The head of a robot's wrist tilts between two fork arms and carries the gear unit that turns the tool. Datum: where the tilt axis (y) crosses the tool axis (x).
- Tilt unit: seat at y 55, facing +y. Pilot 186 × 15, body 24 deep, 20 M8 on a 210 mm circle.
- Tool unit: seat at x 160, facing +x. Pilot 160 × 15, body 24 deep, flange 200 mm, 16 M8 on a 180 mm circle.
- Support bearing 100 × 16 mm, with a 100 × 10 seal outside it, entering from y −100.
- Greased bevel gears lie within 60 mm of the datum.
- Fork: arms at y −105 and 103, root 172 mm behind the tilt axis, its corners rounded.
- Zeroing feeler: comes along −y at x −136 and needs a notch at y 99. The tool's gauge bracket needs two M5 at x 141 and 153, y −101.
- Tilt torque peaks at 2,600 N m. 400 a year.

Three round openings meet in one room, which suits a sand casting in A356: a single core forms the room and leaves through them. The seats are then milled.

The body is round about the tilt axis, 234 mm across, so its clearance in the fork stays the same as it tilts. That size comes from the tilt unit's screws. On their 210 mm circle, the M8 threads have 8 mm of metal to the pilot bore and 8 mm to the outside. The gear room widens to 200 mm and leaves a 17 mm wall.

Both pilot bores are 17 mm deep for 15 mm pilots. The bearing bore is 27 mm deep, for 26 mm of bearing and seal. On that side the body is rounded off, which saves metal.

A narrow block reaches back to x −146 for the zeroing notch and stays clear of the fork's root. A small pad takes the gauge bracket, and a boss at the back is tapped M14 for the grease plug.

The part in build123d (millimetres):

```python
"""Swivel head."""

import math
from collections import namedtuple
from functools import cache
from build123d import *

HAND = 230
X, Y, Z = Vector(1, 0, 0), Vector(0, 1, 0), Vector(0, 0, 1)
HERE = Location()
SIDE = Plane.XZ.location
CUT = Mode.SUBTRACT
STOCK = 3
LEAD_IN = 0.8
PITCH = {3: 0.5, 4: 0.7, 5: 0.8, 6: 1, 8: 1.25, 10: 1.5, 12: 1.75, 14: 1.5, 16: 2, 20: 2.5, 24: 3, 36: 2}
OIL_PLUG = 14  # DIN 906 M14 x 1.5
ZEROING = {"A1": (0, 95), "A2": (90, 30), "A3": (-90, 30), "A4": (0, 30), "A5": (0, 30), "A6": (0, 10)}
GAUGE_GAP = 3


def facing(origin, z, x=None):
    """A place whose z axis points along z."""
    z = Vector(z)
    return Plane(origin, x or (Y if abs(z.normalized().X) > 0.99 else X - z.normalized() * z.normalized().X), z).location


def up(z):
    return Pos(0, 0, z)


def polar(radius, angle, centre=(0, 0)):
    return centre[0] + radius * math.cos(math.radians(angle)), centre[1] + radius * math.sin(math.radians(angle))


def ring(at, circle, count, start=None):
    """Places evenly on a pitch circle; they straddle the x axis unless start is given."""
    start = 180 / count if start is None else start
    return [at * Pos(*polar(circle / 2, start + 360 * k / count)) for k in range(count)]


def grid(at, xs, ys):
    return [at * Pos(x, y) for x in xs for y in ys]


def outline(corners):
    """A sketch through corners (u, v) or (u, v, radius)."""
    points, runs = [Vector(*c[:2]) for c in corners], []
    for k, (corner, p) in enumerate(zip(corners, points)):
        if len(corner) < 3:
            runs.append((p,))
            continue
        a, b = (points[k - 1] - p).normalized(), (points[(k + 1) % len(points)] - p).normalized()
        half = math.acos(a.dot(b)) / 2
        leg, middle = corner[2] / math.tan(half), corner[2] / math.sin(half) - corner[2]
        runs.append((p + a * leg, p + (a + b).normalized() * middle, p + b * leg))
    edges = []
    for run, after in zip(runs, runs[1:] + runs[:1]):
        if len(run) > 1:
            edges.append(Edge.make_three_point_arc(*run))
        if (run[-1] - after[0]).length > 1e-6:
            edges.append(Edge.make_line(run[-1], after[0]))
    return Face(Wire(edges))


def disc(d, centre=(0, 0)):
    return Pos(*centre) * Face(Wire.make_circle(d / 2))


def oblong(u0, u1, v0, v1, radius=0):
    return outline([(u, v, radius) if radius else (u, v) for u, v in ((u0, v0), (u1, v0), (u1, v1), (u0, v1))])


def pad(sketch, z0, z1, at=HERE, taper=0, mode=Mode.ADD):
    """Extrudes a sketch from z0 to z1 of a place."""
    way = at.z_axis.direction * math.copysign(1, z1 - z0)
    face = at * up(z0) * sketch
    extrude(face if face.normal_at().dot(way) > 0 else -face, abs(z1 - z0), taper=taper, mode=mode)


def turn(corners, at=HERE, mode=Mode.ADD, arc=360):
    """Revolves a half section (radius, z) about the z axis of a place."""
    revolve(at * SIDE * outline(corners), at.z_axis, arc, mode=mode)


Seat = namedtuple("Seat", "name at d depth cored")
Holes = namedtuple("Holes", "name kind places d depth")


def cutter(corners):
    return Solid.revolve(SIDE * outline(corners), 360, Axis.Z)


def cut_seats(seats):
    tools = []
    for seat in seats:
        r = seat.d / 2
        wall = [(r, -seat.depth), (r, -LEAD_IN), (r + LEAD_IN, 0)] if seat.depth else [(r, 0)]
        tools.append(seat.at * cutter([(0, -seat.depth), *wall, (wall[-1][0], STOCK + 1), (0, STOCK + 1)]))
    add(tools, mode=CUT)


def drilled_size(holes):
    """The drill's diameter and full-diameter depth."""
    if holes.kind == "tap":
        return holes.d - PITCH[holes.d] + (0.05 if holes.d in (8, 12) else 0), holes.depth + 2 * PITCH[holes.d]
    return (round(holes.d) - (0.2 if holes.d <= 13 else 0.5), holes.depth + 0.5) if holes.kind == "ream" else (holes.d, holes.depth)


def cut_holes(table):
    tools = []
    for holes in table:
        r, (drill, deep) = holes.d / 2, drilled_size(holes)
        if holes.kind == "spot":
            half = [(0, 0), (r, 0), (r, holes.depth), (0, holes.depth)]
        else:
            pilot = [(drill / 2, -holes.depth), (drill / 2, -deep)] if deep > holes.depth else []
            half = [(0, 1), (r, 1), (r, -holes.depth), *pilot, (0, -deep - (0.3 * drill if drill <= 25 or deep > 2 * drill else 0))]
        tools += [place * cutter(half) for place in holes.places]
    add(tools, mode=CUT, clean=False)


def notch(axis, gauge):
    """The 118 degree hollow for the zeroing feeler; gauge is the place where the feeler's gauge is screwed in, in the head's frame."""
    return Holes(f"{axis} notch", "drill", [gauge * up(-ZEROING[axis][1] - GAUGE_GAP)], 8, 0.5)


Reducer = namedtuple("Reducer", "flange thick pilot back nose face hub circle screws screw hub_circle hub_screws hub_screw")
BEND = Reducer(230, 18, 186, 24, 45, 50, 164, 210, 20, 8, 140, 18, 10)
TWIST = Reducer(200, 16, 160, 24, 38, 45, 130, 180, 16, 8, 100, 12, 8)
PILOT_BORE = 17


def reducer_seats(name, unit, at, face):
    cored = unit.pilot - 2 * STOCK
    return [Seat(f"{name} reducer face", at, face, 0, cored), Seat(f"{name} reducer pilot", at, unit.pilot, PILOT_BORE, cored)]


def case_ring(unit, at):
    return ring(at, unit.circle, unit.screws)


FORK_GAP = 105
A5_SEAT, A6_SEAT = facing((0, FORK_GAP - BEND.face, 0), Y), facing((160, 0, 0), X, Z)
PLUG_BOSS = [(0, 0), (17, 0, 2), (21, -10), (0, -10)]
A5_GAUGE = facing((-136, 132, 0), Y)
HEAD_D, HEAD_SIDE, SUPPORT_DEEP = 234, SIDE * up(100), 27  # the support bearing lies behind a shaft seal
FLANGE_D, HOLDER_THICK = 196, 10
A6_GAUGE = facing((HAND - 19, -FLANGE_D / 2, 0), -Y) * up(ZEROING["A6"][1] + GAUGE_GAP)
HOLDER_SCREWS, HOLDER_SEAT = grid(HERE, (-70, -58), (0,)), A6_GAUGE * Pos(-64, 0, -HOLDER_THICK)
A5_NOTCH = notch("A5", A5_GAUGE)
HEAD_PLUG = facing((-4 - HEAD_D / 2, -10, 0), -X)
HEAD_SEATS = [*reducer_seats("A5", BEND, A5_SEAT, HEAD_D + 3), *reducer_seats("A6", TWIST, A6_SEAT, TWIST.flange + 8),
              Seat("bearing face", HEAD_SIDE, 140, 0, 92), Seat("support bearing", HEAD_SIDE, 100, SUPPORT_DEEP, 92)]
HEAD_HOLES = [Holes("A5 case", "tap", case_ring(BEND, A5_SEAT), 8, 19), Holes("A6 case", "tap", case_ring(TWIST, A6_SEAT), 8, 17),
              Holes("oil plug", "tap", [HEAD_PLUG], OIL_PLUG, 24), A5_NOTCH,
              Holes("holder seat", "spot", [HOLDER_SEAT], 36, STOCK), Holes("gauge holder", "tap", [A6_GAUGE * p * up(-HOLDER_THICK) for p in HOLDER_SCREWS], 5, 12)]


@cache
def head_outside():
    r, top = HEAD_D / 2, A5_SEAT.position.Y
    with BuildPart() as cast:
        turn([(0, STOCK), (TWIST.flange / 2, STOCK), (TWIST.flange / 2 - 1, -160), (0, -160)], A6_SEAT)
        pad(disc(HEAD_D + 6), STOCK, 60, A5_SEAT, mode=CUT)
        turn([(0, -top - STOCK), (r, -top - STOCK), (r, 62, 90), (64, 100 + STOCK), (0, 100 + STOCK)], SIDE)
        x, y, _ = A5_NOTCH.places[0].position
        pad(outline([(5 - r, 14), (x - 10, 44, 10), (x - 10, y, 3), (x + 10, y, 3), (x + 10, top - 3, 3), (5 - r, top - 3)]), -10, 10)
        pad(oblong(-14, 14, -10, 10, 4), -6, 2, HOLDER_SEAT, taper=8)
        turn(PLUG_BOSS, HEAD_PLUG)
    return cast.part


@cache
def head_rooms():
    top, mouth = A5_SEAT.position.Y, BEND.pilot / 2 - STOCK
    with BuildPart() as cores:
        turn([(0, -top - 10), (mouth, -top - 10), (mouth, -26), (100, -18, 8), (100, 50, 60), (62, 79), (60, 67), (46, 67), (46, 110), (0, 110)], SIDE)
        turn([(0, 10), (TWIST.pilot / 2 - STOCK, 10), (TWIST.pilot / 2 - STOCK, -TWIST.back - 4, 3), (36, -TWIST.back - 4, 5), (36, -130), (0, -130)], A6_SEAT)
    return cores.part


with BuildPart() as head:
    add(head_outside())
    add(head_rooms(), mode=CUT)
    cut_seats(HEAD_SEATS)
    cut_holes(HEAD_HOLES)

result = head.part
```
